- First gear on the motor of a small toy drive: a 4:1 reduction at 5,800 rpm.
- Datum: the motor's mounting face.
- Motor shaft: 2 mm, knurled to 2.015 mm where the gear sits, ending at 10.5 mm. No key or flat.
- Mating gear: acetal, 48 teeth, module 0.5, 20° pressure angle, profile shift −0.3, on a 15 mm centre distance. Its teeth lie from 4 to 7 mm.
- The gearbox lid fills the space up to 2 mm.
- Torque: at most 1.2 mN m. Light grease, closed case.
- Must stay tight on the shaft for 100,000 machine cycles of 4 s.
- Yearly need: 10,000.

4:1 against 48 teeth means 12 teeth. At 20° so few would be undercut, unless the profile is shifted by (17 − 12) / 17 = 0.29. I use +0.3, which also cancels the mating gear's −0.3 and keeps the 15 mm centres.

Tooth load is only 1.2 / 3 = 0.4 N, so strength doesn't choose the material; the grip on the shaft does. A plastic hub would creep and work loose on a plain knurl. Brass holds the 0.015 mm interference, with about 1.5 mm of wall between the 2 mm bore and the tooth roots.

C360 cuts freely. The blank is turned and reamed in one chucking, so that bore and outside run true, then hobbed and tumbled to take off burrs. It is 5 mm long, from 3 to 8 mm, and overlaps the mating teeth by 1 mm at each end.

The part in FreeCAD (millimetres):

```python
"""Pinion. Its foot is Z = 0, 3 mm from the motor's mounting face, and +Z points away from the motor."""

import math
import FreeCAD as App
import Part
from FreeCAD import Vector


def polar(radius, angle):
    return Vector(radius * math.cos(math.radians(angle)), radius * math.sin(math.radians(angle)), 0)


MODULE = 0.5
PINION_TEETH = 12
SHIFT = 0.3
BACKLASH = 0.1
PINION = (21, 26)  # its two ends, measured from 18 mm behind the mounting face; only the length counts here
PINION_BORE = 2


def teeth(count, shift, phase):
    """Involute teeth, 20 degree pressure angle; phase 0 puts a tooth on +X, phase 0.5 a gap."""
    pitch_r, pressure = MODULE * count / 2, math.radians(20)
    base, tip, root = pitch_r * math.cos(pressure), pitch_r + MODULE * (1 + shift), pitch_r - MODULE * (1.25 - shift)
    thick = MODULE * (math.pi / 2 + 2 * shift * math.tan(pressure)) - BACKLASH / 2

    def half_angle(r):
        roll = math.acos(min(base / r, 1))
        return math.degrees(thick / 2 / pitch_r + math.tan(pressure) - pressure - math.tan(roll) + roll)

    start, step = max(base, root), 360 / count
    radii = (start, (start + tip) / 2, tip)
    edges = []
    for k in range(count):
        middle = (k + phase) * step
        rising = [polar(r, middle - half_angle(r)) for r in radii]
        falling = [polar(r, middle + half_angle(r)) for r in reversed(radii)]
        foot_in = polar(root, middle - half_angle(start))
        foot_out = polar(root, middle + half_angle(start))
        next_foot = polar(root, middle + step - half_angle(start))

        if root < start:
            edges.append(Part.LineSegment(foot_in, rising[0]).toShape())
        edges.append(Part.Arc(*rising).toShape())
        edges.append(Part.Arc(rising[-1], polar(tip, middle), falling[0]).toShape())
        edges.append(Part.Arc(*falling).toShape())
        if root < start:
            edges.append(Part.LineSegment(falling[-1], foot_out).toShape())
        edges.append(Part.Arc(foot_out, polar(root, middle + step / 2), next_foot).toShape())
    return Part.Face(Part.Wire(edges))


length = PINION[1] - PINION[0]
pinion = teeth(PINION_TEETH, SHIFT, 0).extrude(Vector(0, 0, length))
pinion = pinion.cut(Part.makeCylinder(PINION_BORE / 2, length))

result = pinion
Part.show(result)
```
